The driven link of a robot arm bolts to this piece, which takes 28 N m from the gear's output ring and leads an 11 mm cable bundle back through the motor. Heights run forward from the ring's face: its neck is 41.985 mm across to 2.5, then 40.5 to 5.7, where its outer edge has a 1.2 mm chamfer, and must be sealed; on a 47.5 mm circle it has four 2.65 mm holes, 4.5 deep and 90° apart, and M3 threads 15° either side of each; a 15 × 21 × 4 bearing, spinning with the gear, spans 2.0 to 6.0; the rotor's 15.5 mm bore runs from −42 to 1.5, and a sensor carrier with a 14.73 mm socket waits at −45.3. On that same circle the link has holes for four 2.5 mm dowels standing 2 mm proud, in line with the ring's, and M3 screws 30° either side of each; the link's face must lie beyond 6.7, inside a 60 mm opening, on 1,000 joints a year.

Flange and cable tube are one piece of 7075-T6, so no joint lies inside the spinning rotor. The tube is 14.7 mm outside and 13 mm inside. A 0.85 mm wall would give way under a reamer, so the bore is reamed in the solid bar before the outside is turned.

The flange is 54.5 mm across and 8.1 mm thick. A 42 mm pilot centres it on the neck, and the step above leaves a groove for a 1 mm O-ring. The hollow over the gear has a 1.8 mm roof with a 2 mm fillet. A 14.97 mm journal and a 16.6 mm shoulder take the bearing.

Eight low-head M3 screws carry the torque by friction: 28 / 0.02375 / 8 = 147 N each. Four 14 mm dowels are pressed through the flange. They locate the link in front and stand loose in the ring's 2.65 mm holes behind, so they do not fight the pilot.

The model, in CadQuery:

```python
"""Output flange."""

import math
import cadquery as cq

COVER_H = 11
SKIRT_H, RIM_H = 4.7, 4.6  # the heights from COVER_H to FLANGE_GAP add up from the joint's back face to the ring's face
HOUSING_H = 14.8
BRIM_H = 2.5
FRONT_H = 14
FLANGE_GAP = 1.3
FLANGE_D, FLANGE_H = 54.5, 8.1
BORE_D = 13
Z_PLATE = COVER_H
Z_HOUSING = Z_PLATE + SKIRT_H + RIM_H
Z_BRIM = Z_HOUSING + HOUSING_H
Z_FRONT = Z_BRIM + BRIM_H
Z_FLANGE = Z_FRONT + FRONT_H + FLANGE_GAP
LEAD = 0.3
FIT = 0.03
GLAND_W = 1.5
GLAND_H = 0.75
FLANGE_PCD = 47.5
PIN_D = 2.5
PIN_HOLE = PIN_D - 0.02
FLANGE_HOLE, FLANGE_BORE, FLANGE_BORE_H = 3.2, 5.8, 2.1  # for the low-head M3 screws
PIN_ANGLES = [0, 90, 180, 270]
SCREW_ANGLES = [a + side for a in PIN_ANGLES for side in (-15, 15)]  # for the screws into the ring
LINK_ANGLES = [a + side for a in PIN_ANGLES for side in (-30, 30)]
TUBE_D, Z_TUBE = 14.7, 7.6  # the cable tube and its end, which counts from the joint's back face, as every Z_ does
PILOT_D, PILOT_H = 42, 2.5  # the circular spline's neck centres the flange
CAP_T, CAP_R, CAP_GAP = 1.8, 2, 0.3  # the flange is hollow over the gear's teeth: its roof, the fillet under it, and its play
TUBE_SHOULDER_D = 16.6
TAIL_BEARING = (15, 21, 4)
TUBE_BEARING = TAIL_BEARING  # in the wave generator; its seals keep the grease off the tube
SPLINE_GLAND_D = PILOT_D - 2 * GLAND_H


def polar(r, angles):
    return [(r * math.cos(math.radians(a)), r * math.sin(math.radians(a))) for a in angles]


def corners(profile):
    """The points (r, z) of a turned profile, whose rows are (diameter, z) or (diameter, z, chamfer)."""
    points, out = [cq.Vector(row[0] / 2, row[1]) for row in profile], []
    for k, (row, p) in enumerate(zip(profile, points)):
        beside = (points[k - 1], points[(k + 1) % len(points)])
        out += [p + (q - p).normalized() * row[2] for q in beside] if len(row) > 2 else [p]
    return [(p.x, p.y) for p in out]


CEILING, TUBE_STOP, CAP_BORE = FLANGE_H - CAP_T, FLANGE_H - CAP_T - CAP_GAP, SPLINE_GLAND_D + CAP_GAP
FLANGE = {
    "tube end": (TUBE_D, Z_TUBE - Z_FLANGE, LEAD), "tube": (TUBE_D, -1),
    "journal": (TUBE_BEARING[0] - FIT, -0.5), "journal root": (TUBE_BEARING[0] - FIT, TUBE_STOP),
    "shoulder": (TUBE_SHOULDER_D, TUBE_STOP), "shoulder root": (TUBE_SHOULDER_D, CEILING),
    "ceiling": (CAP_BORE, CEILING), "gland top": (CAP_BORE, PILOT_H + GLAND_W),
    "gland": (PILOT_D, PILOT_H + GLAND_W), "pilot mouth": (PILOT_D, 0, 0.5),
    "rim low": (FLANGE_D, 0, 0.1), "rim top": (FLANGE_D, FLANGE_H, LEAD),
    "mouth": (BORE_D, FLANGE_H, LEAD), "bore end": (BORE_D, Z_TUBE - Z_FLANGE, 0.1)}

flange = (
    cq.Workplane("XZ")
    .polyline(corners([*FLANGE.values()]))
    .close()
    .revolve(360, (0, 0), (0, 1))
    .edges("%CIRCLE")
    .filter(lambda e: abs(e.Center().z - CEILING) < 0.1)
    .edges(cq.selectors.RadiusNthSelector(-1))
    .fillet(CAP_R)
)

result = (
    flange.faces(">Z")
    .workplane(origin=(0, 0, FLANGE_H))
    .pushPoints(polar(FLANGE_PCD / 2, SCREW_ANGLES))
    .cboreHole(FLANGE_HOLE, FLANGE_BORE, FLANGE_BORE_H, FLANGE_H + 1)
    .pushPoints(polar(FLANGE_PCD / 2, LINK_ANGLES))  # M3 for the driven link
    .cskHole(3, 3.2, 90, FLANGE_H + 1)
    .pushPoints(polar(FLANGE_PCD / 2, PIN_ANGLES))
    .cskHole(PIN_HOLE, PIN_HOLE + 2 * LEAD, 90, FLANGE_H + 1)
)
```
